Two sensor leads leave each gripper through openings in the rim of its base plate, and a tug must not reach the sensors. Design the piece that holds one lead; we need 1,200 a year.

The lead is 2.5 mm across, with a soft jacket. It runs along a flat upright wall, 10 mm high, with its centre 1.25 mm above the wall's lower edge. An M3 thread stands square in the wall, 5 mm above that edge. The clamp, with a screw head 1.9 mm high on it, must stay within 5.5 mm of the wall, or it would stick out of the plate. The fitter has to undo it on the robot to change a sensor. Expect coolant.

The clamp should squeeze the lead by a set amount, however hard the screw is tightened. So it is a small flanged washer. A boss, 5 across, seats on the wall and stops the screw; the flange, 9 across, holds the lead.

The gap under the flange is 2.1 mm, which squeezes a 2.5 mm lead by a sixth. The boss ends 2.5 mm above the wall's lower edge, just where the lead's top lies, so it also keeps the lead from moving up. The flange's rim is chamfered so it doesn't cut the jacket.

At 3.5 mm high plus the screw head it takes 5.4 mm of the 5.5. Being round, it needs no aligning, and it is turned, drilled 3.2 and parted off from 6061-T6 bar in one chucking.

The model, in CadQuery:

```python
"""Lead clamp. Strain relief: the boss seats on the base plate, the flange holds the lead"""

import cadquery as cq

BREAK = 0.3  # chamfer on the flange's rim, toward the lead
CLAMP_D, CLAMP_H, CLAMP_BOSS_D, CLAMP_HOLE_D = 9, 3.5, 5, 3.2
CLAMP_GAP = 2.1  # under the flange; it squeezes the lead by a sixth

clamp = (
    cq.Workplane("XY", origin=(0, 0, CLAMP_GAP))
    .circle(CLAMP_D / 2)
    .extrude(CLAMP_H - CLAMP_GAP)
    .edges("<Z")
    .chamfer(BREAK)
    .faces("<Z")
    .workplane()
    .circle(CLAMP_BOSS_D / 2)
    .extrude(CLAMP_GAP)
    .faces("<Z")
    .workplane()
    .hole(CLAMP_HOLE_D)
)

result = clamp
```
